This is the fixed post on which a sun tracker's head turns. It joins the tripod to the output of the azimuth gear. Datum: the tripod's top face, heights upward.

- Tripod: 80 mm flange with a 49.95 mm spigot 3 mm high; four M6 screws come up through it on a 65 mm circle from 0 degrees and reach 8 mm past the datum; 3 mm dowel at radius 32.5, 45 degrees.
- Gear output: face at 40.5 mm, 14 mm centring hole 4 mm deep, six M5 threads on a 40 mm circle from 0, 4 mm dowel at radius 20, 30 degrees. A 2 mm flag with a 14.3 mm bore is clamped against that face.
- A 55 mm lip seal turns round it between 12.5 and 20.5 mm. Its keeper, with a 62 mm bore, starts at 11 mm.
- A 50 mm rubber cap closes it from below.

It carries a 16 Nm tilting moment from the payload and 34 Nm of torque. Outdoors, wet. 300 a year.

A seal lip rubs on this post in the rain for years, so I turn it from 303 stainless bar and passivate it: there is no coating to wear through.

The M5 screws must go in from below. Their 8.5 mm heads on a 40 mm circle reach 48.5 mm across, so the post is a cup with a 50 mm bore. The same bore centres it on the tripod's spigot and takes the cap. With the seal's 55 mm outside, the wall is 2.5 mm. The payload's moment gives 16,000 / 5,180 = 3.1 MPa in it.

An 8 mm web closes the top at 38.5 mm, leaving 2 mm for the flag. A 13.975 mm pilot passes through the flag and 3 mm into the gear. The foot is an 80 x 10 mm flange with tapped M6 holes; it stays 1 mm below the seal's keeper. A 1 mm chamfer on top leads the seal on. Both hole circles are drilled in one holding, so that gear and tripod keep their angle.

The model, in FreeCAD:

```python
"""Azimuth hub."""

import math
import FreeCAD as App
import Part
from FreeCAD import Vector

AXIS_HEIGHT = 346
CLEAR = {2: 2.4, 2.5: 2.9, 3: 3.4, 4: 4.5, 5: 5.5, 6: 6.6, 8: 9}
FIT = 0.05  # play of a spigot in its bore
LEAD = 0.5  # lead-in chamfer
DOWEL = 3


def polar(radius, angle):
    return radius * math.cos(math.radians(angle)), radius * math.sin(math.radians(angle))


def ring(diameter, count, start=0):
    return [polar(diameter / 2, start + k * 360 / count) for k in range(count)]


FLANGE_D = 80
TRIPOD_TOP = 170
HUB_SCREWS, HUB_DOWEL = ring(65, 4), polar(32.5, 45)
NECK_FOOT = -140
OUTPUT_PILOT_D = 14
OUTPUT_PILOT_H = 3
OUTPUT_SCREWS = ring(40, 6)
OUTPUT_DOWEL = polar(20, 30)
OUTPUT_DOWEL_D = 4
HUB_SEAL = (55, 72, 8)
FLAG_T = 2
EYE_BEAM = 7.5
HUB_FLANGE = 10
NECK_PLATE_T = 10
RING_SPIGOT = 6
HUB_BORE = 50
HUB_WEB = 8
NECK_PLATE_FROM = AXIS_HEIGHT + NECK_FOOT - NECK_PLATE_T
AZIMUTH_OUTPUT = NECK_PLATE_FROM + RING_SPIGOT + EYE_BEAM + FLAG_T / 2
HUB_H = AZIMUTH_OUTPUT - FLAG_T - TRIPOD_TOP


def half_section(*steps):
    """Half the section of a round piece, from (diameter, z) corners. A third size chamfers the corner."""
    corners = [Vector(step[0] / 2, 0, step[1]) for step in steps]
    points = []
    for i, step in enumerate(steps):
        corner = corners[i]
        if len(step) == 3:
            for neighbour in (corners[i - 1], corners[(i + 1) % len(corners)]):
                points.append(corner + (neighbour - corner).normalize() * step[2])
        else:
            points.append(corner)
    return Part.Face(Part.makePolygon(points + [points[0]]))


def top(z, points):
    return [Vector(x, y, z) for x, y in points]


def hole(places, d, depth):
    return [Part.makeCylinder(d / 2, depth, place - Vector(0, 0, depth)) for place in places]


stem, pilot = HUB_SEAL[0], OUTPUT_PILOT_D - FIT / 2
section = half_section((0, HUB_H - HUB_WEB), (HUB_BORE, HUB_H - HUB_WEB), (HUB_BORE, 0, LEAD), (FLANGE_D, 0, LEAD), (FLANGE_D, HUB_FLANGE, LEAD), (stem, HUB_FLANGE), (stem, HUB_H, 2 * LEAD),
                       (pilot, HUB_H), (pilot, HUB_H + FLAG_T + OUTPUT_PILOT_H, LEAD), (0, HUB_H + FLAG_T + OUTPUT_PILOT_H))
hub = section.revolve(Vector(0, 0, 0), Vector(0, 0, 1), 360)

holes = hole(top(HUB_FLANGE, HUB_SCREWS), 6, HUB_FLANGE)
holes += hole(top(HUB_H, OUTPUT_SCREWS), CLEAR[5], HUB_WEB)
holes += hole(top(HUB_H, [OUTPUT_DOWEL]), OUTPUT_DOWEL_D, HUB_WEB)
holes += hole(top(HUB_FLANGE, [HUB_DOWEL]), DOWEL, HUB_FLANGE)
hub = hub.cut(holes).removeSplitter()

result = hub
Part.show(result)
```
